Landing hoops of 18 mm tube cross under a helicopter's frame, and each is clamped at two places. The upper clamp halves are settled; the lower half is yours. Four go on each aircraft, so 160 a year.

Datum is the tube's axis. The upper half is 12 mm wide along the tube and 38 mm across it. Its flat underside is 0.5 mm above the axis, with M4 threads 14 mm to each side. The screws are M4 × 16 cap screws, put in from below, and at least 6 mm of each must sit in the thread.

A level landing pushes the tube up, away from your part. On one skid the hoop levers itself down at the far clamp: 620 N standing at the front hoop, which bears 64% of the weight, and allow 1.25 kN for touch-down. Mud and wet grass are normal.

The cap has to pull the tube up against the fixed half, and hold 1.25 kN when the aircraft lands on one skid. That is 625 N a screw, or 625 / 8.8 = 71 MPa in an M4.

It is milled from 6061 aluminium, 12 mm wide and 38 mm across like the half above. An arch leaves 3.5 mm of metal round the 18 mm bore, and an ear on each side takes a 4.5 mm screw hole. The outline's inside corners are rounded to 2.2 mm for the cutter.

The top faces stop 0.5 mm short of the tube's axis. With the other half this leaves a 1 mm gap, so the screws grip the tube and not each other's faces. An 8 mm spot face, 7 mm from the axis, seats each head beside the arch. From there a 16 mm screw has 8.5 mm in the thread.

CAD program (CadQuery, mm):

```python
"""Hoop cap, drawn upside down: the tube's axis is z, and +y points down."""

import cadquery as cq

SIDES = (1, -1)  # the two ears
TUBE_D = 18
SADDLE_T = 12
SADDLE_BOLTS = 14

CLAMP_GAP, CAP_EAR = 0.5, 7  # each half of a split clamp stops short of the tube's middle
d = TUBE_D
bolts = SADDLE_BOLTS
spots = [(side * bolts, SADDLE_T / 2) for side in SIDES]

hoop = cq.Workplane("XY").circle(d / 2 + 3.5).extrude(SADDLE_T)
cap = (
    cq.Workplane("XY")
    .rect(2 * bolts + 10, 2 * CAP_EAR + 1)
    .extrude(SADDLE_T)
    .edges("|Z")
    .fillet(1.5)
    .union(hoop)
)

# The inside corners rounded for the cutter
cap = (
    cap.edges("|Z")
    .edges(cq.selectors.BoxSelector((-d / 2 - 2, CAP_EAR, 0), (d / 2 + 2, CAP_EAR + 1, SADDLE_T)))
    .fillet(2.2)
)

half = cq.Workplane("XY").center(0, CLAMP_GAP + d / 2).rect(4 * d, d).extrude(SADDLE_T)
bore = cq.Workplane("XY").circle(d / 2).extrude(SADDLE_T)
cap = cap.intersect(half).cut(bore)

# Bolt holes, and flats for the bolt heads
bolt_holes = cq.Workplane("XZ").pushPoints(spots).circle(4.5 / 2).extrude(-2 * d)
head_seats = cq.Workplane("XZ", origin=(0, CAP_EAR, 0)).pushPoints(spots).circle(8 / 2).extrude(-2 * d)

result = cap.cut(bolt_holes).cut(head_seats)
```
